This shaft carries a toy robot's arm and takes its drive from a slipping clutch, 200,000 a year at two per robot; sizes run in mm along the shoulder axis from the back of the clutch's sliding nylon dog, toward the arm. The dog has three jaws of nearly 60° between radii 7.6 and 9.6, 7.2 long, and lifts by 1.2 when it slips; a spring 12 across, of 1.2 wire, presses it with 18 to 25 N and needs 9 of length. Dog and driving gear have 6.2 bores, and the gear's far face, at −8.6, takes the head of a 2.6 × 8 tapping screw, with a flange 8 across that covers the bore and draws the clutch together, while the arm begins at 11.2 with a socket 8.3 square and 9 deep. The most that passes is 0.26 N m.

One acetal moulding can be journal, spring seat, coupling and key at once, and it slides well against the nylon dog.

A 6.05 mm pilot runs through dog and gear and keeps them in line. The screw enters its end, so the clutch is a closed unit before it goes into the robot. Next comes a 9.2 mm sleeve that guides the spring, and a flange at 9 mm that seats it.

Three jaws reach back from the flange between those of the dog. At 8.6 mm mean radius, 0.26 N m makes 30 N in all, or 10 N a jaw. So far out, their friction stays well below the spring's force, and the dog can lift. The gap at the jaws' tips is 1.8 mm, more than the lift.

The square key is 8.2 mm wide and 8.1 mm long, slightly tapered so that it enters easily. It is cored out by 5 mm to keep the walls even. The mould parts at the flange.

CAD program (CadQuery, mm):

```python
"""Arm shaft. Z runs toward the arm, and the back of the dog lies at Z = 16.5. The shaft's pilot reaches past the free spring, its jaws meet the dog's before that is compressed, and the screw draws the clutch together."""

import math
import cadquery as cq

RIB_DRAFT = 0.6
PILOT_D = 2.1
ARM_BOX_W = -38.7
CLUTCH_AT = 13.5
DOG_T = 3
ARM_KEY = 8.2
JAWS, JAW_R, JAW_LENGTH = 3, (7.6, 9.6), 7.2  # the dog slides on jaws that lie outside its teeth, so that their friction can't lock it
CLUTCH_PILOT_D = 6
CLUTCH_SLEEVE_D = 9.2
CLUTCH_END = 7.9
CLUTCH_SPRING = dict(wire=1.2, outer=12, active_coils=3, free_length=12.3, fitted_length=9)  # 18 N, and 25 on the teeth's crests
HUB_FLANGE = (-11, -9.2)


def sin(degrees):
    return math.sin(math.radians(degrees))


def tan(degrees):
    return math.tan(math.radians(degrees))


def turned(points):
    """A solid of revolution about Z, from (radius, z) points."""
    return cq.Workplane("XZ").polyline(points).close().revolve(360, (0, 0), (0, 1))


def wedge(inset):
    """A jaw's sector, with its flanks moved inward."""
    x = inset / sin(90 / JAWS)
    y = (14 - x) * tan(90 / JAWS)
    return [(x, 0), (14, -y), (14, y)]


def clutch_jaws(root, turn):
    """Half of a jaw coupling, with a lead-in at each tip."""
    tip, loss = root - JAW_LENGTH, JAW_LENGTH * tan(RIB_DRAFT)
    ring = turned([(JAW_R[0], root), (JAW_R[1], root), (JAW_R[1] - loss, tip), (JAW_R[0] + loss, tip)])
    inset = (JAW_LENGTH - 1) * tan(RIB_DRAFT)
    flanks = (
        cq.Workplane("XY", origin=(0, 0, root))
        .polyline(wedge(0)).close()
        .workplane(offset=1 - JAW_LENGTH)
        .polyline(wedge(inset)).close()
        .workplane(offset=-1)
        .polyline(wedge(inset + tan(35))).close()
        .loft(ruled=True)
    )
    return [ring.intersect(flanks.rotate((0, 0, 0), (0, 0, 1), turn + 360 * k / JAWS)) for k in range(JAWS)]


SPRING_SEAT = CLUTCH_AT + DOG_T + CLUTCH_SPRING["fitted_length"]

step = SPRING_SEAT - JAW_LENGTH

# flange, sleeve and pilot
flange_top = HUB_FLANGE[0] - ARM_BOX_W - 0.3
pilot_r = (CLUTCH_PILOT_D + 0.05) / 2
part = turned([
    (0, CLUTCH_END),
    (pilot_r - (step - CLUTCH_END) * tan(0.5), CLUTCH_END),
    (pilot_r, step),
    (CLUTCH_SLEEVE_D / 2 - JAW_LENGTH * tan(1), step),
    (CLUTCH_SLEEVE_D / 2, SPRING_SEAT),
    (JAW_R[1], SPRING_SEAT),
    (JAW_R[1], flange_top),
    (0, flange_top),
])

# key for the arm
key_foot, key_top = SPRING_SEAT + 1, -3.2 - ARM_BOX_W
key_size = ARM_KEY + 2 * 0.03
loss = (key_top - key_foot) * tan(0.5)
foot = cq.Sketch().rect(key_size, key_size).vertices().fillet(0.8)
top = cq.Sketch().rect(key_size - 2 * loss, key_size - 2 * loss).vertices().fillet(0.8 - loss)
key = (
    cq.Workplane("XY", origin=(0, 0, key_foot))
    .placeSketch(foot, top.moved(cq.Location(cq.Vector(0, 0, key_top - key_foot))))
    .loft(ruled=True)
)
part = part.union(key)

for jaw in clutch_jaws(SPRING_SEAT, 180 / JAWS):
    part = part.union(jaw)

# bore for the screw, wide from the arm's side
bore_end = step + 1.8
screw_r = (PILOT_D + 0.05) / 2
bore = turned([
    (0, CLUTCH_END - 1),
    (screw_r, CLUTCH_END - 1),
    (screw_r - (bore_end - CLUTCH_END + 1) * tan(0.5), bore_end),
    (5 / 2 - (-ARM_BOX_W - bore_end) * tan(1), bore_end),
    (5 / 2, -ARM_BOX_W),
    (0, -ARM_BOX_W),
])

result = part.cut(bore)
```
